Design the link between a piston rod and the slide of a wire cutter. The rod and slide each have their own guide and may be 0.2 mm out of line, so the link must not force them together.

From the rod's end face, going forward:
- rod: 20 mm in diameter, with an M10 thread 17 mm deep in its end;
- slide's rear face: at 3.5 mm;
- in the slide, a T-slot open downward: lips 5 mm thick and 10.2 mm apart, then a pocket 6.8 mm long and 20 mm wide, reaching 7.5 mm above the axis.

Loads: 2,070 N pushing and 105 N pulling back. When the piston stops, the slide runs on through the lash and strikes the link, at an estimated 8 kN; keep the lash near 0.1 mm.

The slide is lowered over the link from above. A worn link must unscrew with a spanner.

Push and pull need two faces, and the misalignment needs freedom between them. The coupler therefore has a flange behind the slot's lips and a head in front, joined by a neck.

The neck is 5.1 mm long for lips of 5 mm, which sets the 0.1 mm lash. At 8 mm in diameter it has 1.1 mm on each side in the slot, and still 0.3 mm at its root radii, more than the 0.2 mm asked.

The blow from the slide decides the material: 42CrMo4. The smallest section is the thread relief, 7.8 mm across: 8,000 N on 47.8 mm² is 167 MPa from the pull alone. The slot is open below, so lips that press evenly bear on the head 2.5 mm above the axis and bend the link too: 20,000 N·mm on a section modulus of 46.6 mm³ adds 429 MPa, about 600 MPa in all. The steel must therefore be quenched and tempered, with a yield strength of at least 750 MPa; its life under repeated blows is still to be tested. Radii of 0.8 mm at both ends of the neck keep the stress from peaking there. The thread relief has the same radii at both ends, because repeated blows could start a crack in square corners. At the flange its radius widens to 9.4 mm across, so the mouth of the rod's thread needs a countersink of at least 10 mm.

The head is 13.5 mm across and 6 mm thick, inside the pocket all round. Small chamfers lead the slide over it. The flange, 16 mm in diameter, has flats 14 mm apart for the spanner. All but the flats is turned.

CAD program (CadQuery, mm):

```python
"""Rod coupler. Z = 0 is the rod's end face; the thread points to +Z and the head forward, to -Z.

SLIDE_REAR_X and ROD_TIP_X are measured from the cylinder's front face, negative going forward.
"""

import cadquery as cq

M10 = (10, 1.5, 8.5)
SLIDE_REAR_X = -12
TEE_LIP = 5
ROD_D = 20
ROD_TIP_X = -8.5
M10_RELIEF_D = 7.8
M10_RELIEF_W = 2.5
COUPLER_D, COUPLER_FLATS, COUPLER_T = 16, 14, ROD_TIP_X - SLIDE_REAR_X
COUPLER_LASH = 0.1  # along the rod, gauged to 0.05 to 0.15; the slide crosses it each time the piston stops
COUPLER_STUD_L, COUPLER_NECK_D, COUPLER_NECK_L, COUPLER_HEAD_D, COUPLER_HEAD_L = 14, 8, TEE_LIP + COUPLER_LASH, 13.5, 6
COUPLER_LEAD_IN, COUPLER_ROOT_R = 0.4, 0.8  # on both flanks of the neck; the radius also at both ends of the thread relief

COUPLER_TIP = -COUPLER_T - COUPLER_NECK_L - COUPLER_HEAD_L
COUPLER_HEAD = [
    (COUPLER_HEAD_D / 2 - 0.5, COUPLER_TIP),
    (COUPLER_HEAD_D / 2, COUPLER_TIP + 0.5),
    (COUPLER_HEAD_D / 2, -COUPLER_T - COUPLER_NECK_L - COUPLER_LEAD_IN),
    (COUPLER_HEAD_D / 2 - COUPLER_LEAD_IN, -COUPLER_T - COUPLER_NECK_L),
]
COUPLER_NECK = [(COUPLER_NECK_D / 2, -COUPLER_T - COUPLER_NECK_L), (COUPLER_NECK_D / 2, -COUPLER_T)]
COUPLER_STUD = [
    (COUPLER_D / 2 - COUPLER_LEAD_IN, -COUPLER_T),
    (COUPLER_D / 2, -COUPLER_T + COUPLER_LEAD_IN),
    (COUPLER_D / 2, -0.3),
    (COUPLER_D / 2 - 0.3, 0),
    (M10_RELIEF_D / 2, 0),
    (M10_RELIEF_D / 2, M10_RELIEF_W),
    (M10[0] / 2, M10_RELIEF_W),
    (M10[0] / 2, COUPLER_STUD_L - 1),
    (M10[0] / 2 - 1, COUPLER_STUD_L),
]

flats = (
    cq.Workplane("XY")
    .pushPoints([(-(COUPLER_FLATS + ROD_D) / 2, 0), ((COUPLER_FLATS + ROD_D) / 2, 0)])
    .rect(ROD_D, ROD_D)
    .extrude(-COUPLER_T)
)

result = (
    cq.Workplane("XZ")
    .polyline([(0, COUPLER_TIP), *COUPLER_HEAD, *COUPLER_NECK, *COUPLER_STUD, (0, COUPLER_STUD_L)])
    .close()
    .revolve(360, (0, 0, 0), (0, 1, 0))
    # the roots of the neck and of the thread relief
    .edges("%CIRCLE")
    .filter(lambda e: e.radius() < COUPLER_NECK_D / 2 + 0.01 and e.Center().z < M10_RELIEF_W + 0.01)
    .fillet(COUPLER_ROOT_R)
    .cut(flats)
)
```
